This piece connects a glass syringe barrel to the solenoid valve above it, and the user unscrews it by hand to change the syringe.

The barrel is 7.8 mm outside with a 2.3 mm bore and a square-cut end; it will be cemented in. The valve has a 1/4-28 port with a flat floor, 7 mm deep from the valve's face. Both joints are sealed by the same PTFE washer: 5.2 mm outside, 1.5 bore, 0.6 thick, pressed to 0.5. The washer at the barrel must stay central and must not creep outward over the years.

Water, methanol and acetonitrile pass through, at no more than 7 bar. Dead volume traps bubbles, so keep it small. We expect to make 800 a year.

All the liquid for dosing passes through the hub, so it is 316 stainless, turned and passivated. A 1.5 mm bore matches the washers, so there is no step between them and the hub.

**Valve end.** The port's flat floor must seal, not the hub's shoulder. With 0.5 mm of washer in a 7 mm port, 6.5 mm of stem go in. The stem is 8 mm long, so the shoulder stays 1.5 mm off the valve. A 5 mm relief, 1.5 wide, lets the 1/4-28 thread run out at its foot.

**Barrel end.** A cup of 7.9 mm bore takes about 5.5 mm of glass with 0.05 mm of cement all round. In its floor a recess of 5.3 mm, 0.35 deep, centres the washer and stops it from creeping outward. The washer stands above the recess, so the glass bears on PTFE and stays 0.15 mm clear of the metal.

The body is 11 mm across and 9 high: 1.55 mm of wall round the glass, and enough to grip with the fingers.

The model, in build123d:

```python
"""Syringe hub."""

from build123d import *

BARREL_D = 7.8
SEAL_D = 5.2
SEAL_RECESS = 0.35
HUB = [(5.5, -6), (5.5, 3), (3.175, 3), (3.175, 10.4), (2.6, 11)]  # 1/4-28 fitting
RELIEF = 1.5
HUB_RELIEF = (5, 3)
CUT = Mode.SUBTRACT


def boss(d, z0, z1, at=((0, 0),), on=Plane.XY, mode=Mode.ADD):
    with Locations(*[on.location * Pos(u, v, (z0 + z1) / 2) for u, v in at]):
        Cylinder(d / 2, abs(z1 - z0), mode=mode)


def bore(d, z0, z1, at=((0, 0),), on=Plane.XY):
    boss(d, z0, z1, at, on, CUT)


def outline(points, r=0, corners=None):
    with BuildSketch() as shape:
        Polygon(*points, align=None)
        if r:
            fillet([shape.vertices().sort_by_distance((*points[k], 0))[0] for k in corners or range(len(points))], r)
    return shape.sketch


def turned(outside, inside=0):
    """A piece about z; inside is a bore's diameter or outline."""
    if not isinstance(inside, list):
        inside = [(inside / 2, outside[0][1]), (inside / 2, outside[-1][1])]
    with BuildPart() as part:
        revolve(Plane.XZ * outline(outside + inside[::-1]), Axis.Z)
    return part.part


def ring(d, hole, h):
    return turned([(d / 2, 0), (d / 2, h)], hole)


def reliefs(*grooves):
    for d, z in grooves:
        add(Pos(Z=z) * ring(d + 3, d, RELIEF), mode=CUT)


with BuildPart() as hub:
    add(turned(HUB, 1.5))
    bore(BARREL_D + 0.1, HUB[0][1], -SEAL_RECESS)
    bore(SEAL_D + 0.1, -SEAL_RECESS, 0)  # centres the seal and keeps it from flowing
    reliefs(HUB_RELIEF)

result = hub.part
```
